An electrician presses this button with a tool to check that a circuit breaker trips. All heights are from the top of the breaker's inner deck.

- The deck is 2.5 mm thick, with a 3.3 mm hole for the button.
- Below it, the shelf of the trip bar lies at -20.6. It must be pushed down at least 0.8 mm and can move no more than 1.5 mm.
- When released, the button must stand clear of the shelf.
- Above, a front cover has its underside at 10 and its face at 12, with a 4.7 mm hole. The button must not stand proud.
- A return spring, 6.2 mm outside and 5.2 inside, stands on the deck and pushes with about 3.5 N in a length of 8.8 mm.
- The button must stay in place when the front cover is off.
- Live parts are near the shelf, so it must insulate.

One round piece of polycarbonate, 32.2 mm long, spans from the front to the trip bar and keeps the tool away from live parts. It is injection moulded with the parting along its axis, so the flange and groove release without slides.

A 3 mm stem passes the deck and ends 0.2 mm above the shelf. Above the deck the body grows to 4.4 mm. That shoulder lands on the deck after 1.6 mm, so the shelf is pushed 1.4 mm: past the 0.8 it needs, short of the 1.5 where it stops.

A 7 mm flange, 1.2 thick, takes the spring and rests under the front cover. The end lies 0.2 mm below the face. A groove of 2.3 mm diameter just under the deck takes an E-clip, which holds the button and its spring when the front cover is removed.

CAD program (FreeCAD, mm):

```python
"""Test button. Heights (z, and the y of TRIP_BAR) count from the breaker's mounting plane; the top of the inner deck is at 56."""

import FreeCAD as App
import Part
from FreeCAD import Vector

DECK = 56
FACE = 68
WALL = 2
DECK_T = 2.5
PLAY = 0.2
CLIPS = {2: (1.5, 4, 0.4), 3: (2.3, 6, 0.6)}  # DIN 6799, by shaft: groove, outside, thickness
TRIP_BAR = Vector(-27, 35, 0)
CATCH = 0.8
BUTTON_D = 4.4
STEM_D = 3
BUTTON_FLANGE = (7, 1.2)
BUTTON_TRAVEL = 1.6
BUTTON_CLIP_Z = DECK - DECK_T - 0.4


def lathe(profile):
    """A round piece from its (radius, z) profile."""
    points = [(0, profile[0][1]), *profile, (0, profile[-1][1])]
    points.append(points[0])
    wire = Part.makePolygon([Vector(r, 0, z) for r, z in points])
    return Part.Face(wire).revolve(Vector(0, 0, 0), Vector(0, 0, 1), 360)


def clip_groove(d, top):
    """The profile of the groove for an E-clip, upward."""
    groove, _, thickness = CLIPS[d]
    return [(d / 2, top - thickness - 0.05), (groove / 2, top - thickness - 0.05), (groove / 2, top), (d / 2, top)]


tip, shoulder, flange = TRIP_BAR.y + CATCH / 2 + PLAY, DECK + BUTTON_TRAVEL, FACE - WALL

result = lathe([(0.6, tip), (STEM_D / 2, tip + 1), *clip_groove(STEM_D, BUTTON_CLIP_Z), (STEM_D / 2, shoulder), (BUTTON_D / 2, shoulder),
                (BUTTON_D / 2, flange - BUTTON_FLANGE[1]), (BUTTON_FLANGE[0] / 2, flange - BUTTON_FLANGE[1]),
                (BUTTON_FLANGE[0] / 2, flange), (BUTTON_D / 2, flange), (BUTTON_D / 2, FACE - PLAY)])
Part.show(result)
```
